A screwdriver's motor has to be centred on its gear case and kept from turning. This part does that. It also backs the gears' thrust washer and takes the driver's earth lead.

Measure forward from the motor's front face.
- Motor: 22 mm across, pilot 10 mm by 1.5 mm, three M2 threads 4 mm deep on a 17 mm circle, at 30, 150 and 270 degrees when its leads are in place. The pinion on its shaft, 5.76 mm across, is already fitted.
- Gear case: 24 mm bore, 28 mm outside, rear end at 4.5 mm. You may place holes in its wall, but a slot at 270 degrees runs 8.3 mm in from that end.
- Thrust washer: 23.8 mm across, rear face at 11 mm, pushing back with up to 125 N.
- Earth: an M2 ring terminal, 2.4 mm high with washer and screw head. Its lead arrives at 90 degrees. The housing's inside radius is 14.9 mm.

Motor torque peaks at 0.1 Nm. The motor's leads allow one angular position only. 4,000 a year, dry and greased.

I turn it as a stepped plug, 11 mm long. A 23.98 mm spigot fills the case's bore and its front face backs the washer. A 28 mm flange meets the case's end, and a 10.02 mm bore centres the motor's pilot and lets the pinion through.

Three M2 × 8 cap screws hold the motor. Their heads sink 6 mm deep, below the washer's face. The 5 mm left under them gives 3 mm of thread in the motor, short of its 4 mm.

The washer pushes the part out of the case, so three radial M2.5 screws hold it, at up to 47 N each. They stand at 90, 200 and 340 degrees: clear of the slot, and uneven, so the holder fits one way only. The motor's own threads are even and would take it in three positions, so its leads must be lined up by the holder's flat before its screws go in.

A milled flat 12 mm from the axis takes the earth terminal, whose stack then ends at 14.4 mm, inside the housing.

Aluminium 6061-T6 is light and conducts heat and earth current well. It is tumbled and left uncoated, since anodising would insulate it.

CAD program (build123d, mm):

```python
"""Motor holder. z = 0 is its front face, 11 mm forward of the motor's, and z runs back toward the motor."""

import math
from build123d import *

LEAD_IN = 0.3
BASE = (Align.CENTER, Align.CENTER, Align.MIN)
HANG = (Align.CENTER, Align.CENTER, Align.MAX)
GEAR_BORE = 24
MOTOR_PILOT_D = 10
MOTOR_CIRCLE = 17
MOTOR_ANGLE = 30
HOLDER_SPIGOT_D = GEAR_BORE - 0.02
HOLDER_SPIGOT_L = 6.5
HOLDER_SCREWS = (90, 200, 340)
CASE_D, HOLDER_L, HOLDER_FLAT, HOLDER_BORE = 28, 11, 12, MOTOR_PILOT_D + 0.02
HOLDER_HOLE, HOLDER_SINK, HOLDER_SINK_DEPTH, LUG_THREAD, LUG_CORE, LUG_DEPTH = 2.4, 4.2, 6, 2, 1.6, 4.8
LUG_Z = 8.9
HOLDER_OUTSIDE = [(HOLDER_SPIGOT_D, 0, LEAD_IN), (HOLDER_SPIGOT_D, HOLDER_SPIGOT_L), (CASE_D, HOLDER_SPIGOT_L), (CASE_D, HOLDER_L, LEAD_IN)]
HOLDER_INSIDE = [(HOLDER_BORE, 0, LEAD_IN), (HOLDER_BORE, HOLDER_L, LEAD_IN)]
CASE_THREAD = 2.5
CASE_SCREW_L = 8


def contours(outside, inside):
    """The outside and the bore of a turned piece, with their chamfers drawn out."""
    ring, halves = outside + inside[::-1], ([], [])
    for k, (d, z, *chamfer) in enumerate(ring):
        half = halves[k >= len(outside)]
        if not chamfer:
            half.append((d, z))
            continue
        for d2, z2, *_ in (ring[k - 1], ring[(k + 1) % len(ring)]):
            share = chamfer[0] / math.hypot((d2 - d) / 2, z2 - z)
            half.append((d + (d2 - d) * share, z + (z2 - z) * share))
    return halves[0], halves[1][::-1]


def half_section(outside, inside=None):
    """The sketch that a turned piece is revolved from; without a bore it is solid."""
    outside, inside = contours(outside, inside or [(0, outside[0][1]), (0, outside[-1][1])])
    with BuildSketch(Plane.XZ) as section:
        Polygon(*[(d / 2, z) for d, z in outside + inside[::-1]], align=None)
    return section.sketch


def polar(radius, angle):
    return radius * math.cos(math.radians(angle)), radius * math.sin(math.radians(angle))


def radial(radius, angle, z):
    """A plane on a round piece's side, whose z points outward."""
    return Plane((*polar(radius, angle), z), x_dir=(0, 0, 1), z_dir=(*polar(1, angle), 0))


with BuildPart() as part:
    revolve(half_section(HOLDER_OUTSIDE, HOLDER_INSIDE), Axis.Z)
    with PolarLocations(MOTOR_CIRCLE / 2, 3, MOTOR_ANGLE):
        Cylinder(HOLDER_HOLE / 2, HOLDER_L, align=BASE, mode=Mode.SUBTRACT)
        Cylinder(HOLDER_SINK / 2, HOLDER_SINK_DEPTH, align=BASE, mode=Mode.SUBTRACT)
    with Locations(*[radial(HOLDER_SPIGOT_D / 2, angle, HOLDER_SPIGOT_L / 2) for angle in HOLDER_SCREWS]):
        Cylinder(CASE_THREAD / 2, CASE_SCREW_L, align=HANG, mode=Mode.SUBTRACT)
    # flat and thread for the earth lug
    with Locations((0, HOLDER_FLAT + 2, HOLDER_SPIGOT_L)):
        Box(CASE_D, 4, HOLDER_L, align=BASE, mode=Mode.SUBTRACT)
    with Locations(radial(HOLDER_FLAT, 90, LUG_Z)):
        Cylinder(LUG_THREAD / 2, LUG_DEPTH, align=HANG, mode=Mode.SUBTRACT)
        Cylinder(LUG_CORE / 2, HOLDER_FLAT - 4, align=HANG, mode=Mode.SUBTRACT)

result = part.part
```
